A vertical slide on a robot arm is driven by a fixed pinion, module 0.8 with 20 teeth, 20° pressure angle and 8 mm face width, and this part is the toothed member that travels with the slide. It stands between two end brackets whose feet are 270 mm apart; from the lower foot, their M3 threads are at 7, 15.25, 254.75 and 263 mm, in legs that lie against the toothed side, and a 3 mm aluminium strip lies along the back and must be joined to it. The pinion works from 74 to 239 mm above the lower foot with up to 50 N, greased and indoors; two are needed a year.

I saw the blank from bright stainless flat, 8 × 7 mm and 269 mm long, which leaves 0.5 mm at each foot. The 8 mm width matches the pinion's face.

Eighty-nine gaps are cut with a rack cutter, 1.8 mm deep, and they cover the whole working stretch with teeth to spare at both ends. The extreme ends stay plain, level with the tooth tips, and lie flat on the bracket legs. Four 3.4 mm holes go through there, so no screw cuts a tooth. At 50 N a tooth sees roughly 50/(8 × 0.8 × 0.4) = 20 MPa.

Six blind M2 threads in the back, 38 mm apart, hold the strip. Their drilled holes stop 1.8 mm short of the tooth roots.

The model, in CadQuery:

```python
"""Rack. It stands along z with its teeth toward -y; the lower bracket's foot, from which the brief measures, is at z = -54.5."""

import math
import cadquery as cq

PITCH = {1.6: 0.35, 2: 0.4, 2.5: 0.45, 3: 0.5, 4: 0.7, 5: 0.8, 6: 1}
CLEARANCE = {1.6: 1.8, 2: 2.4, 2.5: 2.9, 3: 3.4, 4: 4.5, 5: 5.5, 6: 6.4}
SLIDE_ROD_L = 305
SLIDE_FOOT_Z = -72
PINION_Z = 44.5
GEAR_MODULE = 0.8
PINION_TEETH = 20
BACKLASH = 0.06
RACK_X = (300, 308)
PITCH_Y = GEAR_MODULE * PINION_TEETH / 2
RACK_Y, STRIP_T, RACK_GAPS = (PITCH_Y - GEAR_MODULE, PITCH_Y - GEAR_MODULE + 7), 3, range(-30, 59)
STRIP_SCREW_PITCH, STRIP_SCREW_COUNT = 38, 6
BAR_T = 12.5
TEE_T = 5
TEE_HOLE_Z = (20.25, 12)
SLIDE_TOP_Z = SLIDE_FOOT_Z + SLIDE_ROD_L
RACK_Z = (SLIDE_FOOT_Z + BAR_T + TEE_T + 0.5, SLIDE_TOP_Z - BAR_T - TEE_T - 0.5)


def bore(heights, d, depth):
    """Bores toward -y from the seats of the screw heads, at the given heights."""
    return (
        cq.Workplane("XZ", origin=(sum(RACK_X) / 2, RACK_Y[1] + STRIP_T, 0))
        .pushPoints([(0, z) for z in heights])
        .circle(d / 2)
        .extrude(depth)
    )


# Diameter, length and heights of each set of screws
STOP_SCREW = (3, 14, [SLIDE_TOP_Z - BAR_T - TEE_HOLE_Z[0]])
RACK_SCREWS = (3, 14, [SLIDE_TOP_Z - BAR_T - TEE_HOLE_Z[1], *[SLIDE_FOOT_Z + BAR_T + hole for hole in TEE_HOLE_Z]])
STRIP_SCREWS = (2, 5, [sum(RACK_Z) / 2 + (k - (STRIP_SCREW_COUNT - 1) / 2) * STRIP_SCREW_PITCH
                       for k in range(STRIP_SCREW_COUNT)])

pitch, slope, root = math.pi * GEAR_MODULE, math.tan(math.radians(20)), PITCH_Y + 1.25 * GEAR_MODULE
half = [(y, (pitch / 2 + BACKLASH) / 2 - (y - PITCH_Y) * slope) for y in (RACK_Y[0], root)]

profile = [(RACK_Y[1], RACK_Z[0]), (RACK_Y[0], RACK_Z[0])]
for k in RACK_GAPS:
    middle = PINION_Z + k * pitch
    profile += [(y, middle - z) for y, z in half]
    profile += [(y, middle + z) for y, z in reversed(half)]
profile += [(RACK_Y[0], RACK_Z[1]), (RACK_Y[1], RACK_Z[1])]

rack = (
    cq.Workplane("YZ", origin=(RACK_X[0], 0, 0))
    .polyline(profile)
    .close()
    .extrude(RACK_X[1] - RACK_X[0])
)

for d, length, heights in (STOP_SCREW, RACK_SCREWS):
    rack = rack.cut(bore(heights, CLEARANCE[d], length))

# Blind threads with the tap's run-out
d, length, heights = STRIP_SCREWS
rack = rack.cut(bore(heights, d, length + 1.6 * PITCH[d]))
rack = rack.cut(bore(heights, d - PITCH[d], length + 3.4 * PITCH[d]))

result = rack
```
